- Turns a sealing band back on itself at the end of a linear module.
- The band is 19 mm wide and 1 mm thick, polyurethane with steel cords. The inner faces of its two runs lie 54 mm apart. Each run pulls with 20 N.
- Band speed is up to 250 mm/s, back and forth.
- The roller turns on a fixed steel axle of 8 mm, in a pocket 23 mm wide.
- Its rim dips into slots 14 mm wide in the frame, above and below, and must not rub there.
- It gets no grease after assembly, and some dust arrives with the band.
- 4,000 a year.

The load is light: 40 N, at under 90 rpm. The bore is drafted from mid-width, so it bears there first and not over its whole 22.5 mm. Once 0.03 mm has worn off, it bears over 5 mm, and 40 N on 8 x 5 mm is 1 MPa. At 0.04 m/s that makes 0.04 MPa m/s. Acetal runs dry on steel up to about 0.1, so the roller needs no bearing, and 4,000 a year pays for a mould.

The two runs of band fix the diameter at 54 mm. The rim is 12 mm wide, which leaves 1 mm on each side in the 14 mm slots; the band overhangs it. The hub is longer, 22.5 mm, and fills the pocket with 0.25 mm of play at each end. The drafted bore is 8.5 mm wide at its ends, so the roller can lean by 0.5 mm in 22.5 mm, which moves the rim 0.6 mm sideways. With the end play that is 0.85 mm at most, so the rim still clears the sides of the slots, by 0.15 mm.

A 2.5 mm web joins hub and rim, and rim and hub have nearly the same wall, so the piece cools evenly. The mould parts at mid-width. Draft from there makes the rim 0.125 mm lower in radius at its edges, and this slight crown helps to centre the band. The bore is 8.25 mm at its narrowest, so it turns freely.

The part in build123d (millimetres):

```python
"""Roller. A webbed wheel; the draft from its middle crowns the rim."""

from build123d import *

POCKET_W = 23
ROLLER_D = 54
ROLLER_W = 12
ROLLER_WALL = 2.5
ROLLER_PLAY = 0.25
AXLE_D = 8
HUB_L = POCKET_W - 2 * ROLLER_PLAY

rim, hole, web = ROLLER_D / 2, (AXLE_D + ROLLER_PLAY) / 2, ROLLER_WALL / 2
hub, taper = HUB_L / 2, 0.25
with BuildPart() as roller:
    with BuildSketch(Plane.XZ):
        Polygon((hole, 0), (rim, 0), (rim - taper / 2, ROLLER_W / 2), (rim - ROLLER_WALL + taper, ROLLER_W / 2), (rim - ROLLER_WALL, web),
                (hole + ROLLER_WALL, web), (hole + ROLLER_WALL - taper, hub), (hole + taper / 2, hub), align=None)
        fillet(vertices().filter_by_position(Axis.Y, web, web), ROLLER_WALL / 2)
        mirror(about=Plane.XZ)
    revolve(axis=Axis.Z)

result = roller.part
```
